- Draws the front and rear legs of a knock-down chair together below the seat, by way of a buckle.
- Datum: middle of the front leg's inner face, on the strap's line. The face is 41 mm wide.
- Fixing points: two 3.5 mm wood screws with cup washers, 11 mm across and 3 mm high, on that line at 5 mm behind the datum and 11 mm toward the buckle. The metal should be covered.
- Buckle: its middle is 259 mm from the datum. The slot is 17 mm wide, with two 2.5 mm bars 7 mm apart. It grips by pinching the loaded run against the free end.
- The owner tightens it by hand and needs at least 30 mm to hold when it is tight.
- Pull: about 200 N, an estimate.
- Near the ground, so damp and dusty.
- Quantity: 6,000 a year.

The buckle's 17 mm slot calls for stock 16 mm webbing. I take canvas webbing 1 mm thick, folded and sewn with two rows by the roll. It is supple enough to bend round a 2.5 mm bar and be pinched there.

At the leg the end is folded under for 29 mm, with two 4 mm holes in line at a 16 mm pitch. The screws hold this inner layer, and the loaded run passes back over the washers and hides them. A hole leaves 12 mm² of cloth, so 200 N makes 17 MPa.

Beyond the buckle's bar 84 mm of tail remains when the strap is tight, enough to grip and to let out. Its last 22 mm is doubled and box stitched, which keeps the cut end from fraying and gives the fingers something thicker to pull.

CAD program (OpenSCAD, mm):

```openscad
// Long strap.

$fn = 96;

side_length = 580;
tip_proud = 10.5;
leg = 41;
leg_lean = 2;  // degrees to the rear
socket_tilt = 3.5;  // the side rail against the square of the leg
lie = 0.05;  // between two layers of cloth
strap_w = 16;  // 5/8 inch
strap_t = 1;
front_strap_z = 246;
strap_tail = 84;
fold_r = 1.5;  // the tightest turn of a strap, on its middle line
box_long = 22;  // the doubled end of the tail
cup_high = 3;
screw_hole = 4;
strap_tuck = 29;
strap_tuck_x = 3;  // from the leg's middle toward the buckle
strap_pitch = 16;
buckle_x = 8;
buckle_z = 226;
buckle_bar = 2.5;
buckle_pitch = 7;
buckle_mouth = 7;  // from the middle to each rolled lip
buckle_rise = 3.3;  // the bars stand off the lips, so that the loaded run bends 50 degrees over its tail and pinches it
tip_reach = leg / 2 + tip_proud;
side_span = side_length - 2 * tip_reach;
leg_gap = side_span * cos(socket_tilt);
front_anchor = [
    -leg_gap / cos(leg_lean) / 2 + front_strap_z * sin(leg_lean),
    front_strap_z * cos(leg_lean)
];  // x, z
buckle_at = [buckle_x, buckle_z];
strap_turn = (cup_high + strap_t) / 2;
lip_y = 1.5 * strap_t + cup_high - strap_t - lie - fold_r;  // from the leg's inner face to the buckle's lips

// A peg is [x, y, r]: the strap turns left round it if r > 0, right if r < 0.

// The direction of the straight from peg to peg.
function heading(a, b) =
    atan2(b.y - a.y, b.x - a.x) - asin((b[2] - a[2]) / norm([b.x - a.x, b.y - a.y]));

// The directions that the strap takes on its way round a peg.
function bend(from, to, way) =
    let (
        turn = (way * (to - from) + 720) % 360,
        steps = ceil(turn * $fn / 360)
    )
    [for (i = [0 : steps]) from + way * turn * i / steps];

// The straights and arcs of a line that runs beside the middle line.
function trace(pegs, left) =
    let (
        last = len(pegs) - 1,
        runs = [for (i = [0 : last - 1]) heading(pegs[i], pegs[i + 1])]
    )
    [
        for (i = [0 : last])
            let (
                r = pegs[i][2] - left,
                angles = i == 0 ? [runs[0]]
                    : i == last ? [runs[last - 1]]
                    : bend(runs[i - 1], runs[i], sign(r))
            )
            for (angle = angles)
                [pegs[i].x + r * sin(angle), pegs[i].y - r * cos(angle)]
    ];

function reversed(list) = [for (i = [len(list) - 1 : -1 : 0]) list[i]];

module section(pegs, t) {
    polygon(concat(trace(pegs, t / 2), reversed(trace(pegs, -t / 2))));
}

// From under the washers on the leg's inner face, over its own tail, round a bar of the buckle,
// and back between the lip and the loaded run.
function strap_pegs(anchor, tail) =
    let (
        middle = norm(buckle_at - anchor),
        bar_x = middle - buckle_pitch / 2,
        bar_y = lip_y - buckle_rise,
        lip_x = middle - buckle_mouth
    )
    [
        [strap_tuck_x + strap_tuck / 2, strap_t / 2, 0],
        [strap_tuck_x - strap_tuck / 2, strap_t / 2 + strap_turn, -strap_turn],
        [lip_x, lip_y, -fold_r - strap_t - lie],
        [bar_x, bar_y, -(buckle_bar + strap_t) / 2 - lie],
        [lip_x, lip_y, fold_r],
        [bar_x - tail, lip_y + fold_r, 0]
    ];

front_pegs = strap_pegs(front_anchor, strap_tail);
tail_end = front_pegs[len(front_pegs) - 1];
long_pegs = concat(
    [for (i = [0 : len(front_pegs) - 2]) front_pegs[i]],
    [
        [tail_end.x, tail_end.y - fold_r, fold_r],
        [tail_end.x + box_long, tail_end.y - strap_t - 2 * lie, 0]
    ]
);
strap_holes = [for (way = [-1, 1]) strap_tuck_x + way * strap_pitch / 2];

module piece() {
    linear_extrude(height = strap_w, center = true)
        section(long_pegs, strap_t);
}

module holes() {
    for (x = strap_holes)
        translate([x, strap_t / 2, 0])
            rotate([90, 0, 0])
                cylinder(d = screw_hole, h = strap_t + lie, center = true);
}

difference() {
    piece();
    holes();
}
```
